The last gear of a damper actuator turns the output shaft through up to 135 degrees at 0.5 rpm, greased, at -20 to +60 °C. It is driven by a 12-tooth, module 1 pinion with a profile shift of +0.3, 30 mm from the shaft axis and reaching from z=116 to 128, for a reduction of 4. The shaft offers an 11.98 mm seat, a 14 mm collar above z=127, a circlip whose upper face is at z=110.5, and a 4 x 4 x 14 key centred at z=118.75, its top 7.5 mm from the axis. Another gear passes above z=128, and one beside it leaves 26 mm of radius; two posts of the housing leave 25.6 mm. Torque is 10 Nm running and 15.5 Nm in a jam. We need 20,000 yearly.

A reduction of 4 on twelve teeth means 48, module 1, with a shift of -0.3 to match the pinion. The tip radius is 24.7 mm, inside the 25.6 allowed. In a jam the teeth carry 15.5 / 0.024 = 650 N, far too much for plastic. Pressed and sintered steel gives teeth, hub and keyway in one stroke, and hardening protects the flanks. Only the bore is ground.

The toothed part is 9.5 mm wide and lies within the pinion's length at both ends. A 24 mm hub, 7 mm longer, fills the seat from collar to circlip, so the wheel can't rock and the key bears over its full length. In a jam the key presses with 15.5 / 0.006 = 2,580 N on about 1.5 x 10 mm, or 172 MPa.

Hardened sintered steel is brittle, so the 12 mm bore slips on and has no press stress. The hub keeps 4.2 mm of wall outside the keyway, and a 0.8 mm fillet joins it to the wheel.

The model, in FreeCAD:

```python
"""Output wheel."""

import FreeCAD as App
import Part
from FreeCAD import Vector
from math import acos, cos, degrees, pi, radians, sin, tan

MODULE, COUNT = 1.0, 48
SHIFT, BACKLASH = 0.3, 0.12  # profile shift of the pinions; backlash of the pair
WHEEL_Z = (117.5, 127)
GEAR_LEAD = 0.4
WHEEL_SEAT = 12
HUB_D = 24
HUB_Z = 110.5
KEY = 4
KEYWAY = 7.8


def polar(radius, angle):
    return Vector(radius * cos(radians(angle)), radius * sin(radians(angle)), 0)


def teeth():
    """The involute outline of the wheel, 20 degrees, one tooth on +x."""
    shift = -SHIFT
    pitch, pressure = MODULE * COUNT / 2, radians(20)
    base, tip, root = pitch * cos(pressure), pitch + MODULE * (shift + 1), pitch - MODULE * (1.25 - shift)
    foot = root + 0.25 * MODULE

    def half(r):
        roll = acos(base / r)
        return degrees((pi / 2 + 2 * shift * tan(pressure) - BACKLASH / MODULE / 2) / COUNT + tan(pressure) - pressure - tan(roll) + roll)

    def flank(a, side):
        curve = Part.BSplineCurve()
        curve.interpolate([polar(r, a + side * half(r)) for r in radii])
        return curve.toShape()

    radii = [foot + (tip - foot) * f for f in (0, 0.1, 0.35, 0.65, 1)]
    edges = []
    for k in range(COUNT):
        a, b = 360 * k / COUNT, 360 * (k + 1) / COUNT
        edges.append(flank(a, -1))
        edges.append(Part.Arc(polar(tip, a - half(tip)), polar(tip, a), polar(tip, a + half(tip))).toShape())
        edges.append(flank(a, 1))
        edges.append(Part.Arc(polar(foot, a + half(foot)), polar(root, (a + b) / 2), polar(foot, b - half(foot))).toShape())
    return Part.Face(Part.Wire(edges))


def gear_bore(d, z0, z1, lead=GEAR_LEAD):
    """A bore with a lead-in at each end."""
    r = d / 2
    return [
        Part.makeCylinder(r, z1 - z0, Vector(0, 0, z0)),
        Part.makeCone(r + lead, r, lead, Vector(0, 0, z0)),
        Part.makeCone(r, r + lead, lead, Vector(0, 0, z1 - lead)),
    ]


def keyway(z0, z1):
    slot = Part.makeBox(KEYWAY, KEY, z1 - z0, Vector(0, -KEY / 2, z0))
    corners = [e for e in slot.Edges if e.CenterOfMass.x > KEYWAY - 0.01 and abs(e.CenterOfMass.y) > KEY / 2 - 0.01]
    return slot.makeFillet(0.3, corners)


z0, z1 = WHEEL_Z
wheel = teeth().translated(Vector(0, 0, z0)).extrude(Vector(0, 0, z1 - z0))
wheel = wheel.fuse(Part.makeCylinder(HUB_D / 2, z0 - HUB_Z, Vector(0, 0, HUB_Z)))
hub_edge = [
    e for e in wheel.Edges
    if isinstance(e.Curve, Part.Circle) and abs(e.Curve.Radius - HUB_D / 2) < 0.01 and abs(e.CenterOfMass.z - z0) < 0.01
]
wheel = wheel.makeFillet(0.8, hub_edge)
for tool in gear_bore(WHEEL_SEAT, HUB_Z, z1) + [keyway(HUB_Z, z1)]:
    wheel = wheel.cut(tool)

result = wheel
Part.show(result)
```
